At the end of each quadcopter arm, a motor pod grips a carbon tube, 25 mm outside and 23 mm inside, between a metal saddle below and the part wanted here above. The tube's axis is the datum, with the rotor's axis at x = 0 and the arm running toward −x. The saddle's top is at z = −0.5, with M3 threads at x = −30 and −18, y = ±17. The tube has a 4.1 mm hole in its top at x = −24, which must set the pod's angle round the tube to within half a degree. Cables run inside the tube, and a weather cover begins at x = −2.5. The rotor lifts 60 N and twists with 1.6 N m about its own axis. The yearly number is 1,600.

This is a half shell that squeezes a thin tube, so it should press evenly and not cut the fibres. I mould it in PA6-GF30, which at 1,600 a year also gives me the locating peg and the screw bosses for nothing.

The shell is 35 mm long with a 3 mm wall. It stops 0.5 mm above the tube's axis, so 1 mm stays open to the saddle and the screws load the tube, not each other. The 4 mm peg enters the tube's hole with 0.1 mm of play, ±0.05 mm at 12.5 mm radius, or ±0.23°. It ends 0.5 mm inside the bore, clear of the cables.

The peg sets only the shell, though, and the pod hangs on the saddle. Beside the tops of the screw heads, 11 mm above the axis, there is 0.25 mm of play, which lets the saddle turn 1.3° against the shell. With the screws alone to set it, the pod can therefore stand 1.5° off and misses the half degree by 1°. So I have the gaps on both sides set with feelers while the screws are tightened, and the assembly drawing calls for gaps equal to within 0.1 mm. Over the 34 mm between the screws that is 0.17°, or 0.40° with the peg's play, which meets the half degree.

Four bosses of about 8.6 mm carry the M3 heads in counterbores at z = 8. Bosses, counterbores and end faces taper along the mould's opening direction.

The model, in build123d:

```python
"""Pod clamp."""

import math
from build123d import *

TUBE_D = 25
TUBE_BORE = 23
CLEAR = {2: 2.4, 2.2: 2.6, 2.5: 2.9, 2.9: 3.4, 3: 3.4, 4: 4.5}
CLAMP_L, CLAMP_R, CLAMP_GAP, CLAMP_BOSS_R, CLAMP_SEAT = 38, 15.5, 0.5, 4.3, 8
CLAMP_SCREWS = [(x, y) for x in (-30, -18) for y in (-17, 17)]
CLAMP_PEG = (-24, 4)  # x, diameter: keys the shell to the tube; equal gaps, set with feelers, square the saddle to the shell


def outline(corners, grow=0.0, plane=Plane.XY):
    """A face through corners (x, y, radius), grown outward."""
    points = [Vector(c[0], c[1]) for c in corners]
    hand = math.copysign(1, sum(a.cross(b).Z for a, b in zip(points, points[1:] + points[:1])))
    bends = []
    for k, (here, corner) in enumerate(zip(points, corners)):
        a, b = (here - points[k - 1]).normalized(), (points[(k + 1) % len(points)] - here).normalized()
        turn = math.atan2(a.cross(b).Z, a.dot(b))
        here += Vector(a.Y + b.Y, -a.X - b.X) * (hand * grow / (1 + a.dot(b)))
        r = max(corner[2] + grow * hand * math.copysign(1, turn), 0.3) if corner[2] else 0
        reach = r * abs(math.tan(turn / 2))
        bends.append((here - a * reach, here + (b - a).normalized() * r * (1 / math.cos(turn / 2) - 1), here + b * reach) if r else (here,))
    edges = []
    for bend, following in zip(bends, bends[1:] + bends[:1]):
        edges += [Edge.make_three_point_arc(*bend)] if len(bend) == 3 else []
        edges += [Edge.make_line(bend[-1], following[0])] if (bend[-1] - following[0]).length > 1e-5 else []
    return plane * Face(Wire(edges))


def oblong(x0, x1, y0, y1, r=0):
    return [(x0, y0, r), (x1, y0, r), (x1, y1, r), (x0, y1, r)]


def drafted(corners, rows, plane=Plane.XY):
    """A ruled loft of one outline through rows (height, growth)."""
    return Solid.make_loft([outline(corners, grow, plane.offset(z)).outer_wire() for z, grow in rows], ruled=True)


def pegs(places, d, start, end, plane=Plane.XY, d_end=None):
    """A cylinder or cone at each place (u, v) of the plane, from one height to another."""
    feet = [Plane(plane.from_local_coords((u, v, start)), x_dir=plane.x_dir, z_dir=plane.z_dir * math.copysign(1, end - start)) for u, v in places]
    return [Solid.make_cone(d / 2, d_end / 2, abs(end - start), foot) if d_end else Solid.make_cylinder(d / 2, abs(end - start), foot) for foot in feet]


def holes(places, d, start, end, plane=Plane.XY, d_end=None):
    add(pegs(places, d, start, end, plane, d_end), mode=Mode.SUBTRACT)


ALONG_X = Plane.YZ  # places are (y, z), heights x
CENTRE = [(0, 0)]

with BuildPart() as clamp:
    add(pegs(CENTRE, 2 * CLAMP_R, -CLAMP_L, -3, ALONG_X))
    add(drafted(oblong(-CLAMP_L, -3, -20, 20), [(CLAMP_GAP, 0), (17, -0.4)]), mode=Mode.INTERSECT)
    add(pegs(CLAMP_SCREWS, 2 * CLAMP_BOSS_R + 0.2, CLAMP_GAP, 12, d_end=2 * CLAMP_BOSS_R - 0.2))
    holes(CENTRE, TUBE_D, -CLAMP_L - 1, 0, ALONG_X)
    add(pegs([(CLAMP_PEG[0], 0)], CLAMP_PEG[1], TUBE_D / 2 + 0.5, TUBE_BORE / 2 - 0.5))
    holes(CLAMP_SCREWS, CLEAR[3] + 0.2, CLAMP_GAP, CLAMP_SEAT, d_end=CLEAR[3])
    holes(CLAMP_SCREWS, 5.9, CLAMP_SEAT, 17, d_end=6.2)

result = clamp.part
```
